- Needed: the rear plate of a pipe robot's body, 20 a year. It holds three rear arm hinges and the mouth of the electronics tube. The folded robot tips back easily, so every gram here counts.
- Datum: front face and body axis; angles seen from the front.
- Hinges at 90, 210 and 330°: 12 mm pins, 95 mm out and 15 mm behind the datum, in bushes of 14 mm with 1 mm flanges, between bars 50 mm apart. Up to 1.7 kN each, along the arm, which stands at 15 to 60° to the axis.
- Tube in front: 99.2 mm spigot, O-ring 4 mm from its end. An 80 mm wide board tray slides through.
- Cover behind: 106 mm across, three ears 16 mm wide that reach 66 mm out, M5 screws 59 mm out at the hinge angles, face O-ring 98 x 2.
- M8 tie rods, 67 mm out, with 16 mm spacers in front: those at 30 and 150° end 19 mm behind the datum with nuts; the one at 270° takes a tow ring with a 20 mm foot.
- Wet, muddy.

The hinges lie far out and need width, while the tail must stay light. I mill the plate from 30 mm 6061-T6 and hollow it from behind wherever no seat needs the metal.

Each lug is 47.5 mm wide, which leaves 0.5 mm of play between the bars with both flanges. A pocket of 41 x 18 mm, 24 deep, leaves two side walls of 3.25 mm and a 6 mm floor. With the arm at 15°, 1.64 kN acts along the axis, 28 mm from the pocket's inner end. The side walls alone have 975 mm³, so they see about 47 MPa.

Two corners are pocketed 20 mm deep, which also sinks the nuts to where their rods end. The third stays whole under the tow ring.

A 92 mm hole lets the tray through. In front the tube has a 99.3 mm seat, 8 mm deep. Behind, a groove 2.7 wide and 1.5 deep holds the cover's O-ring, inside the M5 threads.

CAD program (build123d, mm):

```python
"""Tail plate."""

import math
from build123d import *

ROOT_R = 65
STEP = 30
SIDE, CORNER, TAB_W, TAB_R = 53, 90, 42, 71
EDGE_R, LEAD = 2, 0.5  # outer corners, and the lead-in of every seat
INSIDE_R = 6.5  # hollow corners keep the cutter's radius
ROD_R = 67
CHAMBER_D = 92
FACE_RING, FACE_CORD, FACE_GROOVE = 98, 2, (2.7, 1.5)  # O-ring bore and cord, groove width and depth
PLATE_T = 30
LUG_W = 47.5
LUG_OVER = 12
TAIL_RIM, TAIL_BOSS, CORNER_POCKET, LUG_POCKET = 3, 110, 20, (41, 18, 24)  # pockets in the tail plate's back, which take weight off the tail
COVER_EAR = (16, 66)
COVER_SCREW_R = 59
SPACER_SEAT = 16.2
SPACER_SOCKET = 3
TUBE_SOCKET = 8
TUBE_SPIGOT = 99.2
BUSH_D = 14
COVER_THREAD = 14
PITCHES = {2: 0.4, 3: 0.5, 4: 0.7, 5: 0.8, 6: 1, 8: 1.25}
CLEARANCE = {2: 2.4, 3: 3.4, 4: 4.5, 5: 5.5, 6: 6.6, 8: 9}


def polar(r, angle):
    return r * math.cos(math.radians(angle)), r * math.sin(math.radians(angle))


ARM_WAYS = (90, -30, 210)
ROD_WAYS = (30, 150, 270)
RODS = [polar(ROD_R, way) for way in ROD_WAYS]
COVER_SCREWS = [polar(COVER_SCREW_R, way) for way in ARM_WAYS]
DOWN = (Align.CENTER, Align.CENTER, Align.MAX)
FLIP = Rot(180, 0, 0)


def bore(d, depth):
    Cylinder(d / 2, depth, align=DOWN, mode=Mode.SUBTRACT)


def seat(d, depth, lead=LEAD):
    """A bore with a lead-in."""
    bore(d, depth)
    Cone(d / 2, d / 2 + lead, lead, align=DOWN, mode=Mode.SUBTRACT)


def tapped(d, depth):
    """A blind thread, drilled two pitches deeper."""
    bore(d, depth)
    bore(d - PITCHES[d], depth + 2 * PITCHES[d])


def front(spots, z=0):
    return Locations(*[Pos(x, y, z) for x, y in spots])


def back(spots, z):
    return Locations(*[Pos(x, y, z) * FLIP for x, y in spots])


def facing(at, way):
    return Location(Plane(at, z_dir=way))


def round_corners(sketch, inside, outside):
    """Fillets the open sketch: a cutter's radius in its hollow corners, another on those that stand out."""
    solid = sketch.sketch_local.face()
    filled = {tuple(v): sum(solid.is_inside((v.X + x, v.Y + y, 0)) for x, y in (polar(0.5, a + 7) for a in range(0, 360, 15))) for v in sketch.vertices()}
    for spots, radius in (([at for at, n in filled.items() if n > 13], inside), ([at for at, n in filled.items() if n < 11], outside)):
        if spots:
            fillet([v for v in sketch.vertices() if any(math.dist(tuple(v), spot) < 1e-4 for spot in spots)], radius)


def plate_outline(side=SIDE, tab=(TAB_W, TAB_R)):
    with BuildSketch() as outline:
        RegularPolygon(side, 3, major_radius=False, rotation=30)
        RegularPolygon(CORNER - SIDE + side, 3, major_radius=False, rotation=90, mode=Mode.INTERSECT)
        if tab:
            with PolarLocations(tab[1] / 2, 3, 90):
                Rectangle(tab[1], tab[0])
        round_corners(outline, INSIDE_R, EDGE_R)
    return outline.sketch


def tail_plate_outline():
    return plate_outline(tab=(LUG_W, ROOT_R + STEP + LUG_OVER))


def face_groove():
    with BuildSketch() as groove:
        Circle((FACE_RING + FACE_CORD + FACE_GROOVE[0]) / 2)
        Circle((FACE_RING + FACE_CORD - FACE_GROOVE[0]) / 2, mode=Mode.SUBTRACT)
    return groove.sketch


def lug_mouths(r):
    """Both ends of the cross hole in each of a plate's three lugs."""
    return [Rot(0, 0, way - 90) * facing((side * LUG_W / 2, r, -PLATE_T / 2), (side, 0, 0)) for way in ARM_WAYS for side in (1, -1)]


TUBE_SEAT = TUBE_SPIGOT + 0.1


def corner_pockets():
    """The tie nuts lie in these; the corner under the tow ring stays whole."""
    with BuildSketch() as pocket:
        RegularPolygon(SIDE - TAIL_RIM, 3, major_radius=False)
        with Locations((CORNER - TAIL_RIM, 0)):
            Rectangle(CORNER / 2, CORNER, align=(Align.MAX, Align.CENTER), mode=Mode.INTERSECT)
        Circle(TAIL_BOSS / 2, mode=Mode.SUBTRACT)
        round_corners(pocket, INSIDE_R, INSIDE_R)
    return [Rot(0, 0, way) * pocket.sketch for way in ROD_WAYS[:2]]


def lug_pockets():
    with BuildSketch() as pocket:
        with Locations((COVER_EAR[1] + 1, 0)):
            RectangleRounded(LUG_POCKET[1], LUG_POCKET[0], INSIDE_R, align=(Align.MIN, Align.CENTER))
    return [Rot(0, 0, way) * pocket.sketch for way in ARM_WAYS]


with BuildPart() as plate:
    extrude(tail_plate_outline(), -PLATE_T)
    extrude(Pos(0, 0, -PLATE_T) * face_groove(), FACE_GROOVE[1], mode=Mode.SUBTRACT)
    for pockets, depth in ((corner_pockets(), CORNER_POCKET), (lug_pockets(), LUG_POCKET[2])):
        for pocket in pockets:
            extrude(Pos(0, 0, -PLATE_T) * pocket, depth, mode=Mode.SUBTRACT)
    seat(TUBE_SEAT, TUBE_SOCKET)
    bore(CHAMBER_D, PLATE_T)
    with front(RODS):
        bore(CLEARANCE[8], PLATE_T)
        seat(SPACER_SEAT, SPACER_SOCKET)
    with back(COVER_SCREWS, -PLATE_T):
        tapped(5, COVER_THREAD)
    with Locations(*lug_mouths(ROOT_R + STEP)):
        seat(BUSH_D, LUG_W / 2)

result = plate.part
```
